- Closes the long side of a 900 mm tray on a museum bench, and keeps small nuts from rolling off: at least 10 mm must stand above the tray's plate.
- Datum: left end of the tray, bench surface.
- Tray plate: 6 mm thick, lying on the bench, with M3 threads, 8 mm deep, in its edge at height 3 and x 14, 136, 286, 436, 586, 736, 886.
- End rims: 6 mm thick, 20 mm high, with M3 threads, 8 mm deep, in their ends at x 3 and 897, heights 4 and 15.
- Button-head screws M3 × 10, heads 5.7 across, on the outside.
- Load: hands only. Indoors, in view.
- 8 a year.

With hands as its only load, this is a strip of 20 × 3 mm aluminium flat bar, sawn to 900 mm and drilled. Bar of that section needs no work on its long edges, and it meets the end rims at their full height. It stands 14 mm above the plate.

Eleven 3.4 mm holes are drilled in a jig: seven along the plate and two at each end rim. The lower row is tight. At height 3 the screw heads clear the bench by 0.15 mm, and 1.3 mm of metal remains below each hole. The same 1.3 mm remains at the ends. The jig keeps this metal. The heads' clearance hangs on the threads in the plate's edge, which may sit no lower than 2.85 mm.

Through 3 mm of bar the M3 × 10 screws reach 7 mm into their threads.

CAD program (CadQuery, mm):

```python
"""Long rim, drawn lying flat: x from the tray's left end, y is the height above the bench, z the thickness."""

import cadquery as cq

CLEAR = {3: 3.4, 4: 4.5, 5: 5.5, 6: 6.6, 8: 9}
TRAY_L = 900
TRAY_T = 6
RIM_H, RIM_T, END_T = 20, 3, 6
RIM_SCREW_END, RIM_SCREW_PITCH, CORNER_SCREWS = 14, 150, (4, 15)
RIM_SCREWS = [RIM_SCREW_END] + [TRAY_L - RIM_SCREW_END - k * RIM_SCREW_PITCH for k in range(5, -1, -1)]
RIM_HOLES = [(x, TRAY_T / 2) for x in RIM_SCREWS] + [(x, z) for x in (END_T / 2, TRAY_L - END_T / 2) for z in CORNER_SCREWS]

rim = (
    cq.Workplane("XY")
    .rect(TRAY_L, RIM_H, centered=False)
    .pushPoints(RIM_HOLES)
    .circle(CLEAR[3] / 2)
    .extrude(RIM_T)
)

result = rim
```
